A robot's left shoulder has a servo whose axis runs fore and aft. This cap hides it and moves with the arm. Datum: the servo's axis, at the shoulder's centre.

- Servo: 76 mm in diameter from 25 mm ahead to 36 mm behind, then 60 mm in diameter to 52 mm behind. It stays still while the cap turns about this axis, from 5° inward to 35° outward.
- The servo's mount: a disc 82 mm across, 25 to 35 mm ahead, with an arm 56 mm high leading to the chest.
- The arm's fork moves with the cap. Its flat top is 22 mm above the axis, 46 mm wide, from 35.5 to 48 mm ahead.
- Fixing: a bracket face 50 mm outboard, with M4 threads 13 and 32 mm ahead at axis height.
- The chest cover's edge is 76 mm inboard.
- The upper arm's sleeve turns under the cap. Its top is 44 mm below the axis.
- People will lean a hand on it. Indoors; two a year.

A leaning hand is the hard case, because two M4 screws in a thin cover should not carry it. I give the cap 3 mm ribs inside: one fore and aft, three across. They end 0.3 mm above the fork's flat top. Under a hand near the front the cap settles there, and the fork takes the load.

A hand on the crown needs the servo under it. The crown is 4 mm behind the axis, 17 mm behind the rear screw, so the cap tips back off the fork and the two screws carry the hand until the ribs meet the servo. With arcs of 39 mm radius that would take 1 mm, so I bring the ribs down to 38.5 mm over the servo. Its case takes the load after 0.5 mm, and the PA12 slides on it if the arm moves.

The ribs are cut back 0.5 mm clear of the servo and 1 mm clear of its mount, which stay still beneath them as the cap turns. Domed skin, ribs and screw bosses in one piece suit sintered PA12, with a 2.5 mm nominal wall, filled and painted.

The cap is about 148 mm long and 123 mm wide, and its dome ends 72 mm above the axis. The inboard side is open from 39 mm ahead to 33 mm behind, so the mount's arm can swing through.

The skin curves away from the bracket, so the two flat screw seats lie at different depths, 54 and 60.5 mm outboard. The front one cuts through the skin: round its rear half a 10 mm boss would leave only a 0.7 mm ring outside the 8.6 mm spot face. Both bosses are therefore 14 mm across, which leaves 2.7 mm.

The model, in CadQuery:

```python
"""Shoulder cap left."""

import math
import cadquery as cq

CLEAR = {2.5: 2.9, 3: 3.4, 4: 4.5, 5: 5.5, 6: 6.6, 8: 9, 10: 11}
UP = (0, 0, 1)
FORE = (-1, 0, 0)
AFT = (1, 0, 0)
RIGHT = (0, 1, 0)
ACTUATOR_FACE = -25
YOKE_FRONT = -35
YOKE_R = 41
BRACKET_Y = 50
CAP_SCREWS, FORK_TOP, SERVO_R = (-32, -13), 22, 38
CAP_RIB, CAP_RIBS, CAP_RIB_FROM, CAP_REST, CAP_RUN, CAP_LAND = 3, (-42, -12, 24), -18, 0.3, 1, 0.5  # ribs in a cap; their gap to the fork, and to the servo's mount and the servo, over which they turn
CAP_BOSS = 14  # leaves 2.7 round a spot face that cuts through the skin
PRINTED = 2.5
CAP = [(-46, -61, 61, -66, 80, 2.3, 5), (-20, -63, 63, -68, 79, 2.3, 5), (4, -63, 63, -68, 76, 2.3, 4)]
CAP_TOP, CAP_HEM, CAP_TILT = 72, -29, 8
UPRIGHT = cq.Plane((0, 0, 0), UP, AFT)  # a loft that rises, with its sections' z along x


def sin(degrees):
    return math.sin(math.radians(degrees))


def cos(degrees):
    return math.cos(math.radians(degrees))


def facing(point, out):
    return cq.Workplane(cq.Plane(point, normal=out))


def block(x0, x1, y0, y1, z0, z1):
    return cq.Workplane(origin=(x0, y0, z0)).box(x1 - x0, y1 - y0, z1 - z0, centered=False)


def bore(point, out, d, depth):
    return facing(point, out).circle(d / 2).extrude(-depth)


def arch(power, count=12):
    """Half a superellipse from (1, 0) over (0, 1) to (-1, 0) at even steps; 2 is an ellipse, 3 is full."""
    fine = [(math.copysign(abs(cos(t)) ** (2 / power), cos(t)), abs(sin(t)) ** (2 / power)) for t in (k * 0.45 for k in range(401))]
    run = [0]
    for a, b in zip(fine, fine[1:]):
        run.append(run[-1] + math.dist(a, b))
    points = [(1, 0)]
    for k in range(1, count):
        s = run[-1] * k / count
        i = sum(r <= s for r in run) - 1
        t = (s - run[i]) / (run[i + 1] - run[i])
        points.append(tuple(a + (b - a) * t for a, b in zip(fine[i], fine[i + 1])))
    return [*points, (-1, 0)]


def even(rows, count):
    """Rows at even steps, on curves that pass through the given ones and never overshoot them."""
    steps = [math.hypot(b[0] - a[0], max(abs(v - u) for u, v in zip(a[1:5], b[1:5]))) for a, b in zip(rows, rows[1:])]
    rates = [[(v - u) / h for u, v in zip(a, b)] for a, b, h in zip(rows, rows[1:], steps)]
    slopes = [rates[0], *([2 * p * q / (p + q) if p * q > 0 else 0 for p, q in zip(a, b)] for a, b in zip(rates, rates[1:])), rates[-1]]
    out = []
    for i in range(count):
        s, k = i * sum(steps) / (count - 1), 0
        while k < len(steps) - 1 and s > steps[k]:
            s, k = s - steps[k], k + 1
        t, h = s / steps[k], steps[k]
        out.append([(1 + 2 * t) * (1 - t) ** 2 * a + t * (1 - t) ** 2 * h * p + t * t * (3 - 2 * t) * b + t * t * (t - 1) * h * q
                    for a, b, p, q in zip(rows[k], rows[k + 1], slopes[k], slopes[k + 1])])
    return out


def domed(row, tip):
    """Rows that close a body from this row to the station tip."""
    x, y0, y1, z0, z1, n, mid = row
    y = (y0 + y1) / 2
    return [(x + (tip - x) * math.sqrt(1 - f * f), y + (y0 - y) * f, y + (y1 - y) * f, mid + (z0 - mid) * f, mid + (z1 - mid) * f, n, mid)
            for f in (0.99, 0.96, 0.9, 0.8, 0.7, 0.55, 0.4, 0.25, 0.1)]


def inset(rows, wall):
    """The rows of the room inside a wall: each moves along the normal of the body's outline."""
    out = []
    for k, row in enumerate(rows):
        a, b = rows[max(k - 1, 0)], rows[min(k + 1, len(rows) - 1)]
        slant = math.atan2(b[2] - b[1] + b[4] - b[3] - (a[2] - a[1] + a[4] - a[3]), 4 * (b[0] - a[0]))
        out.append((row[0] + wall * math.sin(slant), *(row[i] + wall * math.cos(slant) * (1 if i % 2 else -1) for i in range(1, 5)), *row[5:]))
    return out


def ring_through(points):
    """A smooth closed wire through evenly spread points."""
    slope = lambda k: ((points[k + 1] - points[k - 1]) * 8 - points[k + 2] + points[k - 2]) * (1 / 12)
    edge = cq.Edge.makeSpline(points, tangents=[slope(0), slope(-1)], periodic=True, parameters=list(range(len(points) + 1)), scale=False)
    return cq.Wire.assembleEdges([edge])


def body(rows, wall, at, count):
    """A smooth solid along the plane's x through rows (x, y0, y1, z0, z1, fullness, widest line); with a wall, the room inside it."""
    sections = []
    for x, y0, y1, z0, z1, power, mid in inset(even(rows, count), wall):
        half = arch(power, 10)
        ring = [(u, (z1 - mid) * v) for u, v in half[:-1]] + [(-u, (z0 - mid) * v) for u, v in half[:-1]]
        points = [cq.Vector(x, (y0 + y1 + u * (y1 - y0)) / 2, mid + v) for u, v in ring[15:] + ring[:15]]
        sections.append(ring_through(points).moved(cq.Location(at)))
    return cq.Workplane(obj=cq.Solid.makeLoft(sections))


def beyond(point, out):
    """All that lies past a plane."""
    return facing(point, out).rect(900, 900).extrude(500)


def spot_face(seat, out, size, depth):
    """A flat seat for a button head in a printed cover, and the screw's hole."""
    head = bore(cq.Vector(seat) + cq.Vector(out) * 12, out, 2 * size + 0.6, 12)
    return head.union(bore(seat, out, CLEAR[size], depth))


CAP_SEATS = (54, 60.5)


def cap_ribs():
    """Under a hand near the front they settle on the fork; under one on the crown they tip back onto the servo"""
    ribs = block(-90, 90, -CAP_RIB / 2, CAP_RIB / 2, FORK_TOP + CAP_REST, 90)
    for x in CAP_RIBS:
        ribs = ribs.union(block(x - CAP_RIB / 2, x + CAP_RIB / 2, CAP_RIB_FROM, 90, FORK_TOP + CAP_REST, 90))
    return (
        ribs
        .cut(bore((YOKE_FRONT - CAP_RUN, 0, 0), FORE, 2 * (YOKE_R + CAP_RUN), ACTUATOR_FACE - YOKE_FRONT + 2 * CAP_RUN))
        .cut(bore((ACTUATOR_FACE, 0, 0), FORE, 2 * (SERVO_R + CAP_LAND), 120))
    )


def make_shoulder_cap_right():
    rows = CAP + domed(CAP[-1], CAP_TOP)
    room = body(rows, PRINTED, UPRIGHT, 16).cut(cap_ribs())
    for x in CAP_SCREWS:
        room = room.cut(bore((x, 80, 0), RIGHT, CAP_BOSS, 80 - BRACKET_Y))
    arm_room = (  # room for the mount's arm as the cap turns
        cq.Workplane("YZ")
        .workplane(offset=YOKE_FRONT - 4)
        .polyline([(-20, -60), (-20, 20), (-26, 90), (-90, 90), (-90, -60)])
        .close()
        .extrude(72)
    )
    cap = (
        body(rows, 0, UPRIGHT, 16)
        .cut(beyond((0, 0, CAP_HEM), (sin(CAP_TILT), 0, -cos(CAP_TILT))))
        .cut(room)
        .cut(arm_room)
    )
    for x, y in zip(CAP_SCREWS, CAP_SEATS):
        cap = cap.cut(spot_face((x, y, 0), RIGHT, 4, 12))
    return cap


result = make_shoulder_cap_right().mirror("XZ")
```
